- Job: in a jib crane's boom, the vertical member next to the mast. It takes the push of two rollers that lean on the mast.
- Datum: slewing axis, and the underside of the boom's top tube.
- Top tube: 76.2 mm square; this member meets its underside, centred 230 mm from the axis.
- Roller plate: lies against the foot, 792 mm down, but reaches only to 245 mm from the axis.
- Three 63.5 mm square rungs meet the side away from the mast, 268.1 mm from the axis, centred 172, 447 and 760 mm down.
- The mast's surface is 162 mm from the axis and must stay clear.
- Load: 9.6 kN away from the mast, acting 37 mm below the foot.
- Indoors, painted with the boom.

The rollers' push arrives below the lowest rung, through a foot that the plate only partly covers. The plate stops 23 mm short of the outer face, so the tube's own walls must pass the force on to the rung.

As a beam, the foot has little to do: 9.6 kN × 68 mm is 0.65 kN m, or about 17 MPa. The local bending of the walls decides. I therefore use S355 square tube, 76.2 mm to match the top tube, with a 7.94 mm wall. The peak at the foot is estimated at 218 MPa, still to be tested. With a 4.8 mm wall it would be about (7.94 / 4.8)² = 2.7 times that, which is past yield.

Both ends are sawn square at 792 mm. The foot stays open, so the tube needs no vent for welding. Its near face clears the mast by 30 mm.

The part in OpenSCAD (millimetres):

```openscad
// Inner upright. The origin is the centre of its foot, 230 mm from the slewing axis;
// z points up, and the top tube's underside is at z = 792.

$fn = 96;

IN = 25.4;

CHORD = 76.2;
INNER_WALL = 5 / 16 * IN;  // the inner upright's open foot passes the rollers' push to the lowest rung
INNER_R = 5 / 8 * IN;
INNER_L = 792;
size = CHORD;
length = INNER_L;
wall = INNER_WALL;
r = INNER_R;

eps = 0.01;

module rounded_square(size, r) {
    offset(r = r)
        square(size - 2 * r, center = true);
}

module tube() {
    difference() {
        linear_extrude(height = length)
            rounded_square(size, r);
        translate([0, 0, -eps])
            linear_extrude(height = length + 2 * eps)
                rounded_square(size - 2 * wall, r - wall);
    }
}

tube();
```
